- Closes the valve and electronics compartment of a robot that works under 5 m of water (0.05 MPa).
- Datum: a point on the middle line, 285 mm ahead of the compartment's front; x runs back, y sideways.
- Opening: corners at (336, ±201), (418, ±248), (943, ±248) and (968, ±223). A 12 mm land with an O-ring surrounds it, and a bar at x = 700, 16 wide, props the lid.
- M8 threads for the lid: (314, ±47), (314, ±141), (345, ±232), (445, 610, 775 and 940, ±270), (988, ±235), (990, ±130). Two more, at (990, ±20), hold a camera's foot on top.
- Compartment outside: corners at (285, ±258), (395, ±300), (983, ±300), (1018, ±265). Nothing may overhang.
- One mechanic lifts it off for service.
- 60 a year.

Water pressure on the larger bay sets the thickness. Between front edge and bar the lid spans 356 × 496 mm, so 5 mm of plate sees 0.45 × 0.05 × 356² / 5² = 114 MPa. S355 bears that three times over, and the lid sags by little more than 2 mm. At about 16 kg, one person can still lift it.

It stays a flat laser-cut blank: ribs would need welding, which could warp the face that presses on the O-ring. No lead or hose passes through it; the only holes are twenty of 9 mm, all outside the seal.

The outline is 715 × 582 mm and keeps 9 mm inside the compartment's front, sides and rear. Corners are rounded to 40 mm for the hands that carry it. The screws along the sides sit 21 mm from the edge.

CAD program (CadQuery, mm):

```python
"""Lid."""

import cadquery as cq

SIDES = (-1, 1)
CLEAR = {3: 3.2, 5: 5.5, 6: 6.6, 8: 9, 10: 11, 12: 13.5}
LID_T = 5
LID_CORNERS = [(294, 225), (400, 291), (970, 291), (1009, 252)]
LID_SCREWS = [(x, s * y) for s in SIDES for x, y in [(314, 47), (314, 141), (345, 232), *((445 + 165 * k, 270) for k in range(4)), (988, 235), (990, 130)]]
CAMERA_X, CAMERA_SCREWS = 976, [(14, -20), (14, 20)]


def both_halves(corners):
    """An outline that is symmetric about x, from the corners of its upper half."""
    return [(x, -y) for x, y in corners] + [(x, y) for x, y in reversed(corners)]


CAMERA_HOLES = [(CAMERA_X + x, y) for x, y in CAMERA_SCREWS]
RIM_HOLES = LID_SCREWS + CAMERA_HOLES

lid = (
    cq.Workplane("XY")
    .polyline(both_halves(LID_CORNERS))
    .close()
    .extrude(LID_T)
    .edges("|Z")
    .fillet(40)
    .faces(">Z")
    .workplane(origin=(0, 0, LID_T))
    .pushPoints(RIM_HOLES)
    .hole(CLEAR[8])
)

result = lid
```
